A pool cleaner is lifted out, still full of water, by a flap that lies flush in its top.

1. Datum: cleaner's centre axis, pool floor z = 0, x along the flap's middle radius.
2. The opening runs from radius 110 to 139.5 and spans 40°. The surface slopes from z 106 at radius 110 to z 102.8 at radius 141. The shut flap lies on a ledge along the outer edge, 3 mm wide and 2.3 mm below the surface. A ledge along each side reaches 1° in, from radius 117.3 to 138.5, at least 3.1 mm below the surface.
3. The hinge line is parallel to y at x 98, z 99.6, under the fixed top. Its cradles have a bore of 5.3 mm and end at y ±20.7. Screws occupy the space within y ±16.5.
4. The fixed top's underside is at z 102.5, and its edge at the opening has radius 111.7.
5. It opens 45° and stops there. The hand then pulls with 70 N straight up at the outer edge.
6. Inside the ledges, the space below is free down to z 72.
7. Wet fingers must find it. Sun and chlorinated water; 40,000 a year.

The hinge lies under the fixed top, so a straight arm would strike the edge as soon as the flap rose. Two goose-neck arms dip below that edge and come up into the flap. At 45° they meet the top's underside, which is the stop.

With 70 N at the outer edge, 26 mm from the hinge, each arm bends most where it joins the flap, with 35 × 18 = 630 N mm. A section 12 mm wide and 5.2 mm deep keeps this to 12 MPa. The stop is 11.7 mm from the hinge, so the stubs, 5 mm thick, share about 86 N; they start 16.8 mm from the middle, clear of the screws.

The plate is only 2.3 mm thick in the middle, and as its underside is flat, it thins to 1.5 mm at the outer corners. A triangle of ribs under it leads the pull from the tab into both arms. The tab stands 4.6 mm proud with a lip for the fingers.

ASA withstands sun, and injection moulding with slides forms the arms in one piece with the plate.

CAD program (build123d, mm):

```python
"""Handhold flap."""

from functools import cache
from math import asin, atan2, cos, degrees, hypot, radians, sin, tan
from build123d import *

WALL = 3.5
THIN_WALL = 2.4
DRAFT = 0.6
ROOT_R = 0.6
DECK_R, DECK_Z = 110, 106
SLOPE_R, SLOPE_Z = 141, 102.8
HATCH_ARC = 40
HATCH_R = 139.5
HATCH_T = 2.3
HATCH_OPEN = 45
HATCH_X, HATCH_Z, HATCH_STUB_D, HATCH_STUB_L, ARM_Y, ARM_T = 98, 99.6, 5, 4.2, 21, 12
NECK_R0 = 13.1
NECK_T = 5.2
FLAP_RIB_DROP = 8
TAB_LEAN = 0.3
SEAM = 7  # angle at which a full turn begins
ORIGIN = [Location()]
ADD, CUT, KEEP, ASIDE = Mode.ADD, Mode.SUBTRACT, Mode.INTERSECT, Mode.PRIVATE


def lean(height):
    """How far a drafted wall of that height leans in."""
    return abs(height) * tan(radians(DRAFT))


def polar(r, angle):
    return r * cos(radians(angle)), r * sin(radians(angle))


def outline(points, plane=Plane.XY):
    """A closed sketch through points (x, y) or (x, y, corner radius)."""
    with BuildSketch(plane) as sketch:
        Polygon(*[p[:2] for p in points], align=None)
        for x, y, r in (p for p in points if len(p) == 3):
            fillet(sketch.vertices().sort_by_distance((x, y, 0))[0], r)
    return sketch.sketch


def box(x0, x1, y0, y1, *corner):
    return [(x0, y0, *corner), (x1, y0, *corner), (x1, y1, *corner), (x0, y1, *corner)]


def wedge(a, b, root, tip):
    """The section of a rib from a to b at its root, which narrows by the draft toward its tip."""
    return [(a, root), (b, root), (b - lean(tip - root), tip), (a + lean(tip - root), tip)]


def place(feature, at, mode):
    if mode is not ASIDE:
        with Locations(*at):
            add(feature, mode=mode)
    return feature


def turned(points, at=ORIGIN, mode=ADD, arc=360):
    """A section (r, z) revolved about z; a part of a turn lies evenly about x."""
    section = outline(points, Plane.XZ.rotated((0, 0, -arc / 2 if arc < 360 else SEAM)))
    return place(revolve(section, Axis.Z, arc, mode=ASIDE), at, mode)


def raised(plan, root, tip, at=ORIGIN, mode=ADD, draft=DRAFT):
    """A plan (points or a sketch) extruded from its root to its tip, narrowing by the draft."""
    sketch, way = outline(plan) if isinstance(plan, list) else plan, (0, 0, 1 if tip > root else -1)
    prism = extrude(sketch.moved(Pos(0, 0, root)), abs(tip - root), dir=way, mode=ASIDE).solid()
    if draft:
        prism = prism.draft([f for f in prism.faces() if abs(f.normal_at().Z) < 0.5], Plane((0, 0, root), z_dir=way), draft)
    return place(prism, at, mode)


def rod(d, z0, z1, at=ORIGIN, mode=ADD):
    return turned(box(0, d / 2, z0, z1), at, mode)


def block(side, front, at=ORIGIN, mode=ADD):
    """A feature with the outline side (x, z) and the outline front (y, z)."""
    with BuildPart() as feature:
        extrude(outline(side, Plane.XZ), 200, both=True)
        extrude(outline(front, Plane.YZ), 200, both=True, mode=KEEP)
    return place(feature.part, at, mode)


def across(side, y0, y1, at=ORIGIN, mode=ADD):
    """An outline (x, z), as points or a sketch, extruded from y0 to y1."""
    section = outline(side, Plane.XZ) if isinstance(side, list) else side
    return place(extrude(section.moved(Pos(0, y0, 0)), y1 - y0, dir=(0, 1, 0), mode=ASIDE), at, mode)


def creases(piece, where=lambda p: True):
    """The sharp inside corners of a piece, as far as their middles lie where they are asked for."""
    seen, found = {}, []
    for face in piece.faces():
        for edge in face.edges():
            middle, other = edge @ 0.5, seen.setdefault(edge, face)
            if other is not face and where(middle) and other.normal_at(middle).cross(face.normal_at(middle)).dot(edge % 0.5) > 0.25:
                found.append(edge)
    return found


ALONG_Y = Rot(-90, 0, 0)  # z along +y


def deck_z(r):
    """Height of the shell's sloping top."""
    return DECK_Z - (r - DECK_R) * (DECK_Z - SLOPE_Z) / (SLOPE_R - DECK_R)


def hatch_underside(x):
    return deck_z(x) - HATCH_T


def flap_edge_z(r):
    """Underside of the plate as it is first turned; the flat cut at hatch_underside then takes it off."""
    return deck_z(r) - 3.6 + 0.6 * (r - FLAP_R0 - 2.5) / (FLAP_R1 - FLAP_R0 - 2.5)


FLAP_R0, FLAP_R1 = DECK_R + 1.1, HATCH_R - 0.5


@cache
def make_handhold_flap():
    """Lifts on two goose-neck arms; they stop it against the underside of the shell. Arms and stubs are sized for the flooded robot's 70 N."""
    r0, r1, neck0, neck1, bar = FLAP_R0, FLAP_R1, NECK_R0, NECK_R0 + NECK_T, NECK_T / 2
    edge = ((DECK_R + 1.7) ** 2 - ARM_Y**2) ** 0.5 - HATCH_X, DECK_Z - WALL - 0.2 - HATCH_Z
    droop = degrees(atan2(edge[1], edge[0]) - asin(bar / hypot(*edge))) - HATCH_OPEN
    with BuildSketch(Plane.XZ.shift_origin((HATCH_X, 0, HATCH_Z))) as arm:
        Circle(neck1)
        Circle(neck0, mode=CUT)
        add(outline([(0, 0), polar(30, droop), (30, hatch_underside(HATCH_X + 30) + 1.6 - HATCH_Z), (0, hatch_underside(HATCH_X) + 1.6 - HATCH_Z)]), mode=KEEP)
        with Locations(polar((neck1 - bar - 0.1) / 2, droop)):
            SlotCenterToCenter(neck1 - bar - 0.1, 2 * bar, rotation=droop)
    with BuildPart() as flap:
        turned([(r0, deck_z(r0)), (r0, deck_z(r0) - 0.6), (r0 + 2.5, flap_edge_z(r0 + 2.5)), (r1, flap_edge_z(r1)), (r1, deck_z(r1))], arc=HATCH_ARC - 0.7)
        across([(90, hatch_underside(90)), (150, hatch_underside(150)), (150, 90), (90, 90)], -60, 60, mode=CUT)
        # A triangle of ribs leads the pull on the tab straight into the arms
        x, root, tip = HATCH_X + neck1 - 2.4, hatch_underside(HATCH_X + neck1) + 1, HATCH_Z - FLAP_RIB_DROP
        raised(box(x - THIN_WALL / 2, x + THIN_WALL / 2, -ARM_Y - 2, ARM_Y + 2), root, tip - 0.2)
        run, sweep, end = HATCH_R - 4.2 - x, ARM_Y - 3, hatch_underside(HATCH_R - 4.2)
        length = hypot(run, sweep)
        block([(0, root), (0, tip), (5, tip), (length, end - 2), (length + 0.1, end + 1)], wedge(-THIN_WALL / 2, THIN_WALL / 2, root, tip),
              [Pos(x, s * (ARM_Y + 1.5)) * Rot(0, 0, -s * degrees(atan2(sweep, run))) for s in (-1, 1)])
        fillet(creases(flap, lambda p: abs(p.Z - hatch_underside(p.X)) < 0.01), ROOT_R)
        # Finger tab
        top = deck_z(r1) + 4.6
        block([(r1 - 3.2, deck_z(r1) - 1), (r1, deck_z(r1) - 1), (r1 + TAB_LEAN, top - 2.2), (r1 + 4, top - 2.2, 0.8), (r1 + 4, top, 1), (r1 - 3, top, 1.5)],
              [(-8.2, deck_z(r1) - 1), (8.2, deck_z(r1) - 1), (8, top, 1.2), (-8, top, 1.2)])
        for s in (-1, 1):
            with BuildPart():
                across(arm.sketch, -ARM_Y - ARM_T, ARM_Y + ARM_T)
                raised(box(HATCH_X - 5, HATCH_X + neck1 + 3, s * ARM_Y, s * (ARM_Y + 2 * ARM_T)), DECK_Z, HATCH_Z - neck1, mode=KEEP)
            rod(HATCH_STUB_D, s * (ARM_Y - HATCH_STUB_L), s * (ARM_Y + 1), [Pos(HATCH_X, 0, HATCH_Z) * ALONG_Y])
    return flap.part


result = make_handhold_flap()
```
